A cabinet door is held shut by two captive quarter-turn fasteners, worked with a flat screwdriver. Design the stud.

Take the underside of its head as zero and measure rearward. A wave washer, 12 mm across, fills the first 0.8 mm. The door's sheet follows, from 0.8 to 2.3, with a 6.5 mm hole. Behind it an E-clip for a 5 mm groove, 0.7 thick, keeps the stud in the open door. The cabinet's receptacle takes a 2.5 mm cross pin, 12 long, with its axis at 18 mm; it leaves room for a shank of up to 6.3 mm and 24 long.

Pulling on the door's edge can put about 100 N on one stud. Indoor use, opened a few times a year. Each door has two, so we need 6,000 a year.

A head much wider than its shank, 6,000 times a year, is made by cold heading from C10C wire. The driver slot is formed with the head, the clip groove is rolled, and only the cross hole is drilled. Zinc plating follows.

The shank is 6.2 mm, free in the door's 6.5 hole and the receptacle. It is 22 mm long, which leaves 2.75 mm of metal beyond the pin's hole. The groove starts at 2.3 mm, right behind the sheet, and is 0.75 wide for the 0.7 clip. The washer stays lightly pressed and holds the stud where it is turned.

The head is 14 mm across, to cover the 12 mm washer, and 5 high, with a slot 1.2 wide and 1.8 deep.

The weakest section is at the cross hole: about 30 - 15 = 15 mm². A pull of 100 N gives 7 MPa there, so strength does not set the size.

The model, in CadQuery:

```python
"""Door stud. A captive quarter-turn stud; its cross pin enters the cabinet's receptacle."""

import cadquery as cq

SHANK = 6.2
SHANK_END = -22
SLOT = (1.2, 1.8)
HEAD_EDGE = 1.2
DOOR_HEAD = (14, 5)
DOOR_GROOVE, CROSS_PIN = (5, -2.3, -3.05), (2.5, -18)    # diameter, then along the stud

d, high = DOOR_HEAD
groove_d, groove_top, groove_bottom = DOOR_GROOVE
pin_d, pin_z = CROSS_PIN

# slotted head
head = (
    cq.Workplane("XY")
    .circle(d / 2)
    .extrude(high)
    .faces(">Z")
    .edges()
    .fillet(HEAD_EDGE)
    .faces(">Z")
    .workplane(origin=(0, 0, high))
    .rect(2 * d, SLOT[0])
    .cutBlind(-SLOT[1])
)

# grooved shank
stud = (
    head.faces("<Z")
    .workplane(origin=(0, 0, 0))
    .circle(SHANK / 2)
    .extrude(-groove_top)
    .faces("<Z")
    .workplane(origin=(0, 0, groove_top))
    .circle(groove_d / 2)
    .extrude(groove_top - groove_bottom)
    .faces("<Z")
    .workplane(origin=(0, 0, groove_bottom))
    .circle(SHANK / 2)
    .extrude(groove_bottom - SHANK_END)
)

# cross pin hole
pin_hole = cq.Workplane("YZ", origin=(0, 0, pin_z)).circle(pin_d / 2).extrude(4, both=True)

result = stud.cut(pin_hole)
```
